Gear housing for a rover's hip drive; four a year, greased, indoors.

Datum: hip axis; x along the box, y up, z outward. The side rail's back face is z = -3.
- Outer bearing 24 x 5 mm, flange 26 x 1.1 mm against the rail; up to 152 N radial, 88 from the leg and 64 from the gear.
- Gear, 62 mm over its teeth, at z = -18.5 to -13.5. Pinion, 22 mm, 40 mm away at -45 degrees, z = -19.5 to -6.
- A plate at z = -25 carries motor, pinion and inner bearing. It must come off and return to the same place.
- M3 screws: rail, x = ±24; floor at y = -44.5, x = -20 and 11, z = -11; tie bar at y = 41.5, x = 0, z = -14; circuit board at z = -38, 37 mm radius, 25, 90 and 155 degrees.
- A 4 mm pin in the gear, 17.5 mm out and ending at z = -6.5, must stop 140 to 143 degrees either side of straight down, against 3.6 N m.

Everything in the hip drive meets here, so I make one closed shell, printed in ABS with the gear room upward. The rooms are 65 and 27 mm across, which leaves 1.5 mm round the gear and 2.5 mm round the pinion. Walls are 2 mm.

A printed bore won't hold gear centres. The bearing seat is finished to 23.93 mm, for a press fit, in the same set-up as two dowel holes for the motor plate. The plate then returns to the same place. A recess 1.1 mm deep takes the bearing's flange, and the rail shuts it in.

The stop is a lug spanning 64 degrees at the top. The pin's own width takes 6.6 degrees each side, so it stops at 180 - 32 - 6.6 = 141 degrees. The force is 3.6 / 0.0175 = 206 N. The round pin meets the lug's flat end along a line 6.1 mm long, so it dents the ABS until the contact is wide enough: at 40 MPa, 206 / (6.1 x 40) = 0.84 mm. That dent is 0.84² / (8 x 2) = 0.04 mm deep and lets the gear turn 0.15 degrees further, still short of 143. The lug's root, 95 mm², carries 2.2 MPa in shear. The lug ends 0.9 mm short of the gear.

All eleven screws, three of them for the plate, go into brass inserts. Three posts reach past the plate to the circuit board.

CAD program (FreeCAD, mm):

```python
"""Hip housing."""

import FreeCAD as App
import Part
from FreeCAD import Vector
from math import acos, cos, degrees, radians, sin

BOX_H = 95
INSERT_D = 4
INSERT_HOLE = 7
BOSS_D = 8
LEAD_IN = 0.4
PLAY = 0.2  # all round the bearing's flange
DOWEL_D = 3
DOWEL_SEAT = DOWEL_D - 0.03
BRG_D = 24
BRG_W = 5
BRG_FLANGE_D = 26
BRG_FLANGE = 1.1
BRG_SEAT = BRG_D - 0.07
BRG_FLANGE_ROOM = BRG_FLANGE_D + 2 * PLAY
PANEL = 3
RAIL_SCREW_X = 24
MODULE = 1
PINION_TEETH = 20
GEAR_TEETH = 60
CENTRES, MOTOR_ANGLE = MODULE * (PINION_TEETH + GEAR_TEETH) / 2, -45
HOUSING_WALL, GEAR_ROOM, PINION_ROOM = 2, 65, 27
HOUSING_Z = -PANEL
PLATE_Z = -25
POST_R, PLATE_SCREW_ANGLES, BOARD_BOSS_ANGLES = 37, (0, 135, 270), (25, 90, 155)
PLATE_DOWEL_ANGLES = (55, 200)
PLATE_DOWEL_HOLE = 9
PLATE_DOWEL_BOSS = 7
FOOT_X, FOOT_Z, FOOT_END = (-20, 11), -11, -17
RAIL_BOSS_Z = HOUSING_Z - INSERT_HOLE - 1
STOP_R = 17.5
STOP_ARC = 64
STOP_LUG_Z = -12.6
OUTER_BRG_Z = HOUSING_Z - BRG_W
LEG_BOARD_Z = -38
TIE_Y = 41.5
TIE_SCREW_Z = -14


def polar(r, angle):
    return r * cos(radians(angle)), r * sin(radians(angle))


def rod(d, z0, z1, at=(0, 0)):
    return Part.makeCylinder(d / 2, z1 - z0, Vector(*at, z0))


def block(length, width, z0, z1, at=(0, 0)):
    return Part.makeBox(length, width, z1 - z0, Vector(at[0] - length / 2, at[1] - width / 2, z0))


def sink(d, mouth, z):
    """A 90 degree countersink from the hole d to the diameter mouth, in the face at z that looks up."""
    depth = (mouth - d) / 2
    return Part.makeCone(d / 2, mouth / 2, depth, Vector(0, 0, z - depth))


def lead_in(d, z):
    return sink(d, d + 2 * LEAD_IN, z)


def section(points):
    """The half section of a round piece, from (diameter, z) corners."""
    corners = [Vector(d / 2, 0, z) for d, z in points]
    return Part.Face(Part.makePolygon(corners + corners[:1]))


PINION_AT = polar(CENTRES, MOTOR_ANGLE)
INSIDE_Y = BOX_H / 2 - PANEL
PLATE_SCREWS = [polar(POST_R, a) for a in PLATE_SCREW_ANGLES]
BOARD_SCREWS = [polar(POST_R, a) for a in BOARD_BOSS_ANGLES]
PLATE_DOWELS = [polar(POST_R, a) for a in PLATE_DOWEL_ANGLES]
# the mouth of each hole, and the way it looks
HOUSING_INSERTS = ([(Vector(x, 0, HOUSING_Z), Vector(0, 0, 1)) for x in (-RAIL_SCREW_X, RAIL_SCREW_X)]
                   + [(Vector(x, -INSIDE_Y, FOOT_Z), Vector(0, -1, 0)) for x in FOOT_X]
                   + [(Vector(*at, PLATE_Z), Vector(0, 0, -1)) for at in PLATE_SCREWS]
                   + [(Vector(*at, LEG_BOARD_Z), Vector(0, 0, -1)) for at in BOARD_SCREWS]
                   + [(Vector(0, TIE_Y, TIE_SCREW_Z), Vector(0, 1, 0))])


def gear_case(z):
    """The outline that the hip housing and its motor plate share."""
    case_r, fillet_r = GEAR_ROOM / 2 + HOUSING_WALL, 1.5

    def point(r, angle):
        return Vector(*polar(r, angle), z)

    def arc(a, b, c):
        return Part.Arc(a, b, c).toShape()

    # angle, distance from the gear's axis, and radius of each round that stands out of the case
    rounds = sorted([(a, POST_R, BOSS_D / 2) for a in PLATE_SCREW_ANGLES]
                    + [(a, POST_R, PLATE_DOWEL_BOSS / 2) for a in PLATE_DOWEL_ANGLES]
                    + [(MOTOR_ANGLE % 360, CENTRES, PINION_ROOM / 2 + HOUSING_WALL)])
    # half the angle between the centres of each round's two fillets
    spreads = [degrees(acos((d ** 2 + (case_r + fillet_r) ** 2 - (r + fillet_r) ** 2)
                            / (2 * d * (case_r + fillet_r)))) for _, d, r in rounds]
    edges = []
    for i, (angle, d, r) in enumerate(rounds):
        centre = point(d, angle)
        fillets = []
        for side in (angle - spreads[i], angle + spreads[i]):
            middle = point(case_r + fillet_r, side)
            on_case = point(case_r, side)
            on_round = centre + (middle - centre) * (r / (r + fillet_r))
            way = (on_case - middle) + (on_round - middle)
            way.normalize()
            fillets.append((on_case, middle + way * fillet_r, on_round))
        first, last = fillets
        edges.append(arc(*first))
        edges.append(arc(first[2], point(d + r, angle), last[2]))
        edges.append(arc(*last[::-1]))
        # along the case to the next round
        following = (i + 1) % len(rounds)
        start = angle + spreads[i]
        end = rounds[following][0] - spreads[following]
        if end < start:
            end += 360
        edges.append(arc(point(case_r, start), point(case_r, (start + end) / 2), point(case_r, end)))
    return Part.Face(Part.Wire(edges))


back = HOUSING_Z - HOUSING_WALL
part = gear_case(PLATE_Z).extrude(Vector(0, 0, HOUSING_Z - PLATE_Z))
bosses = [block(BOSS_D, 20, FOOT_END, HOUSING_Z, (x, 10 - INSIDE_Y)) for x in FOOT_X]
bosses += [rod(BOSS_D, LEG_BOARD_Z, HOUSING_Z, at) for at in BOARD_SCREWS]
# the tie rod's seat
bosses.append(block(BOSS_D + 1, BOSS_D, PLATE_Z, HOUSING_Z, (0, TIE_Y - BOSS_D / 2)))
part = part.fuse(bosses).removeSplitter()
part = part.cut(rod(GEAR_ROOM, PLATE_Z, back).fuse(rod(PINION_ROOM, PLATE_Z, back, PINION_AT)))

# bearing boss, bosses for the rail's screws, and the lug that the gear's stop pin meets
lug = section([(2 * STOP_R + d, z) for d, z in ((-6, back), (4, back), (4, STOP_LUG_Z), (-6, STOP_LUG_Z))])
lug.rotate(Vector(0, 0, 0), Vector(0, 0, 1), 90 - STOP_ARC / 2)
part = part.fuse([rod(BRG_D + 6, OUTER_BRG_Z, back),
                  rod(BOSS_D, RAIL_BOSS_Z, back, (-RAIL_SCREW_X, 0)),
                  rod(BOSS_D, RAIL_BOSS_Z, back, (RAIL_SCREW_X, 0)),
                  lug.revolve(Vector(0, 0, 0), Vector(0, 0, 1), STOP_ARC)]).removeSplitter()

# the rail shuts the outer bearing's flange into this recess, which alone sets the shaft's place along its axis
part = part.cut(rod(BRG_SEAT, OUTER_BRG_Z, HOUSING_Z))
part = part.cut(rod(BRG_FLANGE_ROOM, HOUSING_Z - BRG_FLANGE, HOUSING_Z))
part = part.cut(lead_in(BRG_SEAT, HOUSING_Z - BRG_FLANGE))
holes = [rod(DOWEL_SEAT, PLATE_Z, PLATE_Z + PLATE_DOWEL_HOLE, at) for at in PLATE_DOWELS]
holes += [Part.makeCylinder(INSERT_D / 2, INSERT_HOLE, mouth, way * -1) for mouth, way in HOUSING_INSERTS]

result = part.cut(holes).removeSplitter()
Part.show(result)
```
